6,000 a year of a receptacle for a snap clip, let into the side of a foam aircraft pod. The wing brings the clip sideways.

Datum: the pod's outer face, with the clip's centre as origin. Two prongs enter side by side. They are 14 mm long and 6 mm high, with outer faces 6.2 mm apart, and their tips thin to 3 mm in height. Barbs stand out 0.6 mm on each side and begin to rise 10.6 mm behind the face. They must hook behind something there, and need room to spring open.

The wing may arrive about 1 mm high or low. Once home, it loads the prongs with 10 N up or down, and unclipping takes a pull of about 20 N. The foam allows 50 mm along the pod, 25 mm in height and 16 mm in depth. It faces sun and dust.

The barbs need a hard edge and the foam needs a broad face, so this is a flange with a cup behind it, injection moulded in ASA for the sun.

The cup is 10.5 mm deep, just short of where the barbs begin. Its floor is 1.8 mm thick and has a window 6.4 mm wide and 6.6 mm high. That leaves 0.1 mm beside each prong and 0.3 mm above and below. The barbs close to pass the floor and open behind it.

The cup's inside is a funnel, 9 mm high at the mouth and 6.6 mm at the floor, so it gathers a wing that arrives 1.2 mm off. Sideways it is 11 mm wide, and the prongs bend only at the floor.

The flange is 42 x 20 x 2 mm. About 650 mm² of it is glued to foam round the cup, so a 20 N pull gives 0.03 MPa. The mould opens straight along the prongs' path.

The model, in CadQuery:

```python
"""Clip plate."""

import cadquery as cq

LEAD_IN = 1.2  # the flare of the mouth that the prongs enter
CLIP = (42, 20)
PRONG_OUT = 3.1
PRONG_HIGH = 6
CLIP_CUP = 10.5
WALL, PLAY = 2, 0.2


def tapered_blade(plane, long, base, tip):
    """A flat blade along the plane's normal, from one rectangle to another."""
    return plane.rect(*base).workplane(offset=long).rect(*tip).loft(ruled=True)


def clip_hollow():
    """A funnel that leads the prongs up or down into their slot."""
    slot = PRONG_HIGH + 3 * PLAY
    plane = cq.Workplane("YZ", origin=(1.8 - CLIP_CUP, 0, 0))
    return tapered_blade(plane, CLIP_CUP - 1.8, (11, slot), (11.4, slot + 2 * LEAD_IN))


plate = cq.Workplane("YZ").rect(*CLIP).extrude(-WALL).edges("|X").fillet(3)
cup = tapered_blade(cq.Workplane("YZ", origin=(-CLIP_CUP, 0, 0)), CLIP_CUP - WALL, (14.6, 11.6), (15, 12))
slot = cq.Workplane("YZ").rect(2 * PRONG_OUT + PLAY, PRONG_HIGH + 3 * PLAY).extrude(-CLIP_CUP)

result = plate.union(cup).cut(clip_hollow()).cut(slot)
```
